A welding positioner's L-shaped arm hangs on a crossed roller bearing, and this part joins reducer, bearing and arm; 250 a year. From the reducer's output face (z = 0, arm side positive): the output is 168 mm across and free for 3 mm below its face, with eight M12 threads on a 130 mm circle, an 8 mm dowel on that circle and a 6 mm grease outlet 90° round from it; the fixed case begins at −5. The bearing's inner ring, 220 bore and 25 wide, lies from 5 to 30, and the arm's face bears on it at 30, with a 168 mm recess 3 mm deep inside. A 60 × 75 × 8 shaft seal lies from 0 to 8, and cables need a 64 mm way. The bearing takes 6,600 N m of overhang; torque peaks at 2,900 N m.

The arm must clamp the bearing's inner ring before it touches anything else, and that sets the heights. The seat, turned to 219.98, stops at 29.5, half a millimetre short of the ring's face. The hub's end is at 32.85, while the arm's recess has its floor at 33. The arm therefore meets the ring first, and the screws nip it by up to 0.15 mm against a 236 mm shoulder.

I turn the hub from a C45 ring blank. A 168 recess centres it on the output, and its rim stays 2 mm off the fixed case. The spigot is 167.8 and only leads the arm on.

Eight M12 screws pass right through arm and hub. At 60 kN each, friction holds 8 × 60,000 × 0.15 × 0.065 = 4,700 N m, against 2,900. Reamed 8 mm holes on both faces clock the parts. The grease way runs through and is tapped M8 at the arm's end for a plug.

The part in CadQuery (millimetres):

```python
"""Tilt hub."""

import math
import cadquery as cq

PITCH = {3: 0.5, 4: 0.7, 5: 0.8, 6: 1, 8: 1.25, 10: 1.5, 12: 1.75, 16: 2, 25: 1.5}
CLEAR = {3: 3.4, 4: 4.5, 5: 5.5, 6: 6.6, 8: 9, 10: 11, 12: 13.5, 16: 18}
NIP = 0.15  # a clamped bearing ring stands so far out of its seat
DRILL_POINT = 140
# hollow cycloidal reducer 36.75:1, 1180 N m, flange 250
HOLLOW_FACE = 57
HOLLOW_OUT = 168
HOLLOW_OUT_CIRCLE = 130
HOLLOW_OUT_COUNT = 8
HOLLOW_OUT_SCREW = 12
HOLLOW_RECESS = 3
DOWEL, DOWEL_L = 8, 16  # clocks each cycloidal output
TUBE_D = 60
CABLE_WAY = 64
TUBE_SEAL = (TUBE_D, 75, 8)  # DIN 3760, keeps the grease out of the cable way
OUTLET_M = 8
TILT_BEARING = (220, 280, 25)
TILT_BEARING_AT = 62


def circle_of(count, d, start=None):
    """Places evenly spaced on a circle; without a start they straddle the x axis."""
    start = 180 / count if start is None else start
    return [(d / 2 * math.cos(a), d / 2 * math.sin(a)) for a in (math.radians(start + 360 * k / count) for k in range(count))]


def point_of(d):
    return d / 2 / math.tan(math.radians(DRILL_POINT / 2))


def reamed(d, depth):
    """The metal that a reamed hole and its pilot take away, down from the origin."""
    core, drilled = d - 0.2, depth + 1
    return (
        cq.Workplane("XZ")
        .polyline([
            (0, -drilled - point_of(core)), (core / 2, -drilled), (core / 2, -depth),
            (d / 2, -depth), (d / 2, 1), (0, 1),
        ])
        .close()
        .revolve(360, (0, 0, 0), (0, 1, 0))
    )


def outlet_of(count, circle):
    """Where spent grease leaves a cycloidal reducer's output, between two of its screws."""
    return circle_of(count, circle, 0)[2]


TILT_HUB_D = 236
TILT_HUB_H = TILT_BEARING_AT + TILT_BEARING[2] + HOLLOW_RECESS - HOLLOW_FACE
EDGE = 0.5  # chamfer on each corner that stands out

SLIDE = 0.02
HUB_SHOULDER, HUB_TOP = TILT_BEARING_AT - HOLLOW_FACE, TILT_HUB_H - NIP  # the L arm bears on the inner ring first
ARM_PLAY = 0.2  # the spigot only leads the L arm on: hub and ring make the axis, and the screws hold the arm by friction

rim = TILT_HUB_D / 2
seat = (TILT_BEARING[0] - SLIDE) / 2
seat_top = HUB_SHOULDER + TILT_BEARING[2] - 0.5
spigot = (HOLLOW_OUT - ARM_PLAY) / 2
recess = HOLLOW_OUT / 2
seal, seal_depth = TUBE_SEAL[1] / 2, TUBE_SEAL[2]
way = CABLE_WAY / 2

hub = (
    cq.Workplane("XZ")
    .polyline([
        # outside, upwards
        (rim - EDGE, -HOLLOW_RECESS), (rim, -HOLLOW_RECESS + EDGE),
        (rim, HUB_SHOULDER - EDGE), (rim - EDGE, HUB_SHOULDER),
        (seat, HUB_SHOULDER), (seat, seat_top - EDGE), (seat - EDGE, seat_top),
        (spigot, seat_top), (spigot, HUB_TOP - EDGE), (spigot - EDGE, HUB_TOP),
        # inside, downwards
        (way + EDGE, HUB_TOP), (way, HUB_TOP - EDGE),
        (way, seal_depth + EDGE), (way + EDGE, seal_depth),
        (seal, seal_depth), (seal, EDGE), (seal + EDGE, 0),
        (recess, 0), (recess, -HOLLOW_RECESS + EDGE), (recess + EDGE, -HOLLOW_RECESS),
    ])
    .close()
    .revolve(360, (0, 0, 0), (0, 1, 0))
)

top = cq.Workplane("XY", origin=(0, 0, HUB_TOP))

# P1 output holes
hub = (
    hub.copyWorkplane(top)
    .pushPoints(circle_of(HOLLOW_OUT_COUNT, HOLLOW_OUT_CIRCLE))
    .hole(CLEAR[HOLLOW_OUT_SCREW])
)

# Grease way and its tapped outlet
hub = (
    hub.copyWorkplane(top)
    .pushPoints([outlet_of(HOLLOW_OUT_COUNT, HOLLOW_OUT_CIRCLE)])
    .cboreHole(OUTLET_M - PITCH[OUTLET_M], OUTLET_M, 14)
)

# Reducer and arm dowel holes
reducer_dowel = (
    reamed(DOWEL, DOWEL_L / 2 + 1)
    .rotate((0, 0, 0), (1, 0, 0), 180)
    .translate((HOLLOW_OUT_CIRCLE / 2, 0, 0))
)
arm_dowel = reamed(DOWEL, DOWEL_L / 2).translate((HOLLOW_OUT_CIRCLE / 2, 0, HUB_TOP))

result = hub.cut(reducer_dowel).cut(arm_dowel)
```
